We focus a small camera by sliding its lens along the optical axis and then clamping it. Please design the carrier for the lens.

Distances are down from the image chip's face. The lens is a 10 mm doublet, 4.9 mm thick. Its convex side, of 9.09 mm radius, faces down, and its lowest point belongs at 29.2 mm. For depth of focus, a 2 mm aperture must sit directly below it. The carrier slides in a channel 12.5 mm wide, between 6.7 and 40.6 mm, whose flat front wall is 8 mm from the axis. A cover closes the back, 10.5 mm from the axis. The front wall is 2.5 mm thick and has slots for M2.5 screws, 3.55 mm to the right as seen from the front, centred at 23.3 and 36.5 mm. Stray light must be kept down. 800 a year.

Focus depends on the lens staying square to the axis as it slides. The holder is therefore a long block, 21 mm high in a 12.4 mm width, which leaves only 0.1 mm of play in the channel. It is 18.2 mm deep and bears on the front wall, where two M2.5 threads 13.2 mm apart clamp it. The upper thread's drill breaks into the lens bore about 3.6 mm in, just above the lens. A shorter hole can't avoid this: 3 mm of screw and 1.35 mm for the tap's lead take 4.35 mm. The edge is therefore deburred through the open lens bore, before anodising, so that no burr meets the lens. The screws may enter the block by 3.4 mm at most; an M2.5 x 6 with a 0.5 mm washer enters 3 mm.

The lens drops in from above through a 10.1 mm bore. It rests on the edge of a 9 mm counterbore, so its convex face centres itself on a ring and the lowest point touches nothing. A little adhesive at the rim keeps the lens there. The aperture is 0.3 mm below that point: a 2 mm hole in a web 0.8 mm thick. A 5 mm bore below leads the light in.

The block is milled from 6061, with seat, aperture and sliding faces in one set-up so that they stay in line. Black anodising limits reflections.

The block's depth keeps out stray light. At 15 mm its back would end 7 mm from the axis, and through the 3.5 mm gap to the cover light would get past the lens and the aperture. At 18.2 mm only a black slit is left there, 0.3 mm wide and 21 mm long, and the cover still closes without touching the block.

The model, in CadQuery:

```python
"""Lens holder.

The origin is on the lens's axis at the block's underside, 39.4 below the chip's face.
z points up to the chip, and -y to the front wall.
Heights called h have their own zero: the chip's face is at h = 45.2, the underside at 5.8.
"""

import math
import cadquery as cq

TILT = 23  # degrees between the lens's axis and the line of sight at the viewed part
TIP_R = 39  # u of the viewed part
SIN, COS = math.sin(math.radians(TILT)), math.cos(math.radians(TILT))


def from_cone(n, s):
    """(u, h), across and up the lens's axis, of a point given from the viewed part: n across the line of sight there, s up it."""
    return TIP_R + n * COS - s * SIN, s * COS + n * SIN


PITCH = {2.5: 0.45}
RUN_OUT = 3  # pitches drilled below a blind thread
POINT = 0.5 / math.tan(math.radians(59))  # a drill's point, in diameters


def tapped_hole(d, depth):
    """The tool for a blind tapped hole from the origin along y, ending in the drill's point."""
    core = d - PITCH[d]
    deep = depth + RUN_OUT * PITCH[d]
    return (
        cq.Workplane("XY")
        .polyline([(0, 0), (d / 2, 0), (d / 2, depth), (core / 2, depth), (core / 2, deep), (0, deep + POINT * core)])
        .close()
        .revolve(360, (0, 0, 0), (0, 1, 0))
    )


def bore(d, z0, z1):
    """A cylinder on the lens's axis."""
    return cq.Workplane("XY", origin=(0, 0, z0)).circle(d / 2).extrude(z1 - z0)


CAMERA_W = 10.5
CAMERA_WALL = 2.5
CAMERA_TOP = 44.4
MIRROR_S = -23
LENS_U = 68.25
LIGHT_WAY = (62, 74.5)
FOLD_N = (LENS_U - TIP_R + MIRROR_S * SIN) / COS
LENS_SCREWS = [(71.8, 8.7), (71.8, 21.9)]
CAN_BASE_T = 2
CHIP_T = 1.2
LENS, LENS_CROWN, LENS_F, LENS_FOCI, FOCUS_S, STOP_D = (10, 4.9), 9.09, 20, (20.3, 16.6), -1.5, 2  # across and thick; from each face to its focus
CHIP_H = CAMERA_TOP + CAN_BASE_T - CHIP_T
BEYOND_FOCI = FOCUS_S - MIRROR_S + FOLD_N + CHIP_H - from_cone(FOLD_N, MIRROR_S)[1] - LENS[1] - sum(LENS_FOCI)
LENS_H = round(CHIP_H - (BEYOND_FOCI / 2 - math.sqrt(BEYOND_FOCI ** 2 / 4 - LENS_F ** 2)) - LENS_FOCI[1] - LENS[1], 1)
HOLDER_H, HOLDER_L, HOLDER_BACK, HOLDER_W, LENS_SEAT_D = 5.8, 21, CAMERA_W - 0.3, LIGHT_WAY[1] - LIGHT_WAY[0] - 0.1, 9  # the back all but meets the cover, to keep out stray light
HOLDER_FRONT = CAMERA_WALL - CAMERA_W
LENS_Z = LENS_H - HOLDER_H
LENS_SEAT_Z = LENS_Z + LENS_CROWN - math.sqrt(LENS_CROWN ** 2 - LENS_SEAT_D ** 2 / 4)

holder = (
    cq.Workplane("XY")
    .box(HOLDER_W, HOLDER_BACK - HOLDER_FRONT, HOLDER_L, centered=(True, False, False))
    .translate((0, HOLDER_FRONT, 0))
    .cut(bore(LENS[0] + 0.1, LENS_SEAT_Z, HOLDER_L))  # lens seat
    .cut(bore(LENS_SEAT_D, LENS_Z - 0.3, HOLDER_L))  # room for the crown
    .cut(bore(5, 0, LENS_Z - 1.1))  # light's way
    .cut(bore(STOP_D, 0, HOLDER_L))  # stop
)

# clamp screws; the upper one breaks into the lens seat's bore: deburr it there before anodising
for u, h in LENS_SCREWS:
    holder = holder.cut(tapped_hole(2.5, 3.7).translate((u - LENS_U, HOLDER_FRONT, h - HOLDER_H)))

result = holder
```
